We need a lining for the clips that hold a spraying drone's folded arms on the road. Take the centre of the clip's round seat as datum.

- Seat: 52 mm in diameter, 16 mm wide, in hard plastic. Its wall stops 11.5 mm past the centre toward the mouth, where the opening is 46.6 mm.
- Arm: a carbon tube, 40 mm outside, pushed in and pulled out by hand. It crosses the seat up to 15° off the seat's axis.
- Load: about 70 N when the truck hits a bump.

The lining must keep the tube from falling out and from chafing. It sees sun, dust and spray residue. 1,600 a year.

A 40 mm tube would slip straight out of a 46.6 mm mouth, so the lining has to do the holding as well as the padding.

I cut a C from 8 mm EPDM sheet by water jet. EPDM stands sun and water, and a flat shape needs no mould. A rule die would be quicker, but the C is only 4.5 mm across in 8 mm rubber: it would bulge under the die and come out with hollow sides. The outside is 52 mm to fill the seat. At 4.5 mm thick the inside is 43 mm, which leaves the tube 1.5 mm all round.

The C ends 12 mm past the centre. There its lips stand 35.7 mm apart, so the tube must press each one back about 2 mm to pass, and the seat's wall backs them almost to their ends. Whether that holds 70 N needs a pull test.

The liner is 8 mm wide, half the seat. A tube lying 15° askew then only just touches its edges; over the full 16 mm it would dig in by more than 1 mm. It is glued in.

The model, in OpenSCAD:

```openscad
// Clip liner. The origin is on the seat's axis, in one face of the liner; the seat's centre is at z = 4, and its mouth is toward +X.

$fn = 192;

CLIP_BORE = 52;
CLIP_D = 68;
// the lips stand 35.7 apart, with nylon behind them
LINER_T = 4.5;
LINER_W = 8;
LINER_LIP = 12;

module liner_blank() {
    difference() {
        circle(CLIP_BORE / 2);
        circle(CLIP_BORE / 2 - LINER_T);
        translate([LINER_LIP, -CLIP_D / 2])
            square(CLIP_D);
    }
}

linear_extrude(LINER_W)
    liner_blank();
```
